Two of these bars hold the legs of an optical table apart across its width.

1. Leg centres are 610 mm apart, and each leg is 200 mm wide. An end plate 8 mm thick sits between the bar and each leg.
2. The end plates are 62 mm wide and 140 mm high. Bolts with 24 mm washers sit 52 mm above and below the bar's axis and are driven in alongside it. The bar also needs a land for a weld all round.
3. When one foot is off the floor, the bar carries 890 N of vertical shear, which bends it in an S between the legs, and 480 N·m of twist.
4. It is visible, indoors, and is wiped clean.
5. 600 a year.

Twist is the larger load, and a closed section carries it far better than an open channel. Stock square tube in S235 needs only two saw cuts.

Length: 610 − 200 − 2 × 8 = 394 mm.

A 50 mm tube leaves a 6 mm land for the weld on each side of the 62 mm end plate, and 15 mm between the bar and the bolts' washers.

With a 3 mm wall, twist gives 480,000 / (2 × 47² × 3) = 36 MPa of shear. The S-shaped bending is zero at mid-length and greatest at the ends: 890 × 197 / 7,790 = 23 MPa. Both are low for steel that yields at 235 MPa.

CAD program (build123d, mm):

```python
"""Short tie bar."""

from build123d import *

LEG_X, LEG_Y = 305, 540
LEG_W = 200
BAR_W = 50
BAR_R = 6
BAR_WALL = 3
FLANGE_T = 8
SHORT_BAR, LONG_BAR = (2 * half - LEG_W - 2 * FLANGE_T for half in (LEG_X, LEG_Y))
length = SHORT_BAR
width = BAR_W
wall = BAR_WALL
radius = BAR_R
length = length

with BuildPart() as part:
    with BuildSketch():
        RectangleRounded(width, width, radius)
        RectangleRounded(width - 2 * wall, width - 2 * wall, radius - wall, mode=Mode.SUBTRACT)
    extrude(amount=length)

result = part.part
```
